The tray hangs under a small quadcopter, with the battery on top and sensors below. Datum: craft centre, +y forward; sizes in mm.

- Posts above: M3 screws from below at (±31, ±31) and (±10.5, -75).
- Battery: 45 x 135, centred at y 12, on a soft pad 38 wide. A 20 mm strap at y 7 goes round battery and tray.
- Front stop on top: 40 wide, from y 80.5 to 90.5, M2.5 from below at (±13, 84.5).
- Camera board below: M2 on a 21 square about y -20. Its lead, 2.5 thick, comes down through the tray at about y -55. Flow sensor below: M2 at (±12, 60), its board from y 52 to 68. Both are screwed from above, with nothing proud under the pad.
- Students hang a 150 g payload below, between strap and flow sensor, on M3 screws from below.
- Landing load: 44 N down, from battery and payload together.
- 300 a year.

Bending between the posts settles the sheet. Beside the strap slots, 24 mm of width remains. At 1.5 mm thick its modulus is 9 mm³, so 44 N x 62 mm / 4 / 9 = 76 MPa, against about 275 MPa for 6061-T6.

The payload's nuts are pressed in from above, so they must miss the battery. A 54 x 18 mm pattern about y 31 puts them just outside its sides, and the outline widens to 74 mm there and at the posts.

Strap slots of 4 x 21 mm lie along the battery's flanks. The six sensor holes are countersunk 0.95 mm deep, which leaves a third of the sheet under the heads.

The nose matches the stop's 40 mm, and a 32 mm tongue reaches the rear posts. Five windows save mass, and the one at y -54 also lets the camera's lead through. Everything is milled from the top face.

The part in CadQuery (millimetres):

```python
"""Battery tray."""

import cadquery as cq

M25_CLEAR = 2.7
M3_CLEAR = 3.2
PRESS_NUT_HOLE = 4.2
SINK_D = {2: 4.5, 2.5: 5.6}  # heads of ISO 10642
SINK_CLEAR = {2: 2.6, 2.5: 3.1}  # coarse series, so that a countersink leaves a third of the sheet
THIN_T = 1.5
WINDOW_R = 3
POST_PITCH = 62
TAIL_POST_X, TAIL_POST_Y = 10.5, -75
TRAY_W, TRAY_NOSE_W, TRAY_FLARE = 60, 40, 7
TRAY_EAR_R, TRAY_NECK_Y, TRAY_TONGUE_W, TRAY_END, TRAY_END_R = 6, -52, 32, 85, 11
TRAY_WINDOWS = ((-73, 12, 15), (-54, 22, 14))  # y, width, length
PAD_WINDOWS = ((10, 28, 28), (46, 26, 16), (71, 22, 10))  # under the pack
PAYLOAD_Y, PAYLOAD_PITCH = 31, (54, 18)  # four M3 nuts beside the pack, between strap and flow sensor
STRAP_T = 1
STRAP_Y = 7
STRAP_SLOT = (4, 21)
BATTERY_W = 45
BATTERY_L = 135
BATTERY_Y = 12
BATTERY_PLAY = 1  # at each end stop
LIP_L = 10
LIP_PITCH = 26
LIP_RAMP = 2
LIP_Y = BATTERY_Y + BATTERY_L / 2 + BATTERY_PLAY
TRAY_NOSE = LIP_Y + LIP_L
DOWN_CAMERA_Y = -20
DOWN_CAMERA_PITCH = (21, 21)
FLOW_Y = 60
FLOW_PITCH = 24


def grid(pitch_x, pitch_y, y=0):
    """The four corners of a hole pattern about (0, y), anticlockwise from the front right."""
    return [(sx * pitch_x / 2, y + sy * pitch_y / 2) for sx, sy in ((1, 1), (-1, 1), (-1, -1), (1, -1))]


def pair(x, y):
    return [(x, y), (-x, y)]


def mirrored(half):
    """A closed outline from its right half."""
    return [*half, *[(-x, y) for x, y in reversed(half)]]


POST_HOLES = grid(POST_PITCH, POST_PITCH)
PAYLOAD_HOLES = grid(*PAYLOAD_PITCH, PAYLOAD_Y)
LIP_HOLES = pair(LIP_PITCH / 2, LIP_Y + (LIP_L - LIP_RAMP) / 2)
TAIL_POST_HOLES = pair(TAIL_POST_X, TAIL_POST_Y)
SENSOR_HOLES = grid(*DOWN_CAMERA_PITCH, DOWN_CAMERA_Y) + pair(FLOW_PITCH / 2, FLOW_Y)

ear, side, nose, tongue = POST_PITCH / 2, TRAY_W / 2, TRAY_NOSE_W / 2, TRAY_TONGUE_W / 2
tip, (_, front), (_, rear) = ear + TRAY_EAR_R, PAYLOAD_HOLES[0], PAYLOAD_HOLES[-1]
lobe = [(nose, front + tip - nose), (tip, front), (tip, rear), (side, rear - TRAY_FLARE)]
heel = [(side, TRAY_EAR_R + TRAY_FLARE - ear), (tip, TRAY_EAR_R - ear), (tip, -tip + 1), (tongue, TRAY_NECK_Y)]
tray = (
    cq.Workplane("XY")
    .polyline(mirrored([(nose, TRAY_NOSE), *lobe, *heel, (tongue, -TRAY_END)]))
    .close()
    .extrude(THIN_T)
    .edges("|Z and (not <Y)")
    .fillet(TRAY_EAR_R)
    .edges("|Z and <Y")
    .fillet(TRAY_END_R)
)
for y, width, length in TRAY_WINDOWS + PAD_WINDOWS:
    window = cq.Workplane("XY").center(0, y).rect(width, length).extrude(THIN_T).edges("|Z").fillet(WINDOW_R)
    tray = tray.cut(window)
strap_slots = (
    cq.Workplane("XY")
    .pushPoints(pair(BATTERY_W / 2 + STRAP_T, STRAP_Y))
    .rect(*STRAP_SLOT)
    .extrude(THIN_T)
    .edges("|Z")
    .fillet(1.8)
)
tray = (
    tray.cut(strap_slots)
    .faces(">Z")
    .workplane(origin=(0, 0, 0))
    .pushPoints(POST_HOLES + TAIL_POST_HOLES)
    .hole(M3_CLEAR)
    .pushPoints(PAYLOAD_HOLES)
    .hole(PRESS_NUT_HOLE)
    .pushPoints(LIP_HOLES)
    .hole(M25_CLEAR)
    .pushPoints(SENSOR_HOLES)
    .cskHole(SINK_CLEAR[2], SINK_D[2], 90)  # heads lie flush under the battery's pad
)

result = tray
```
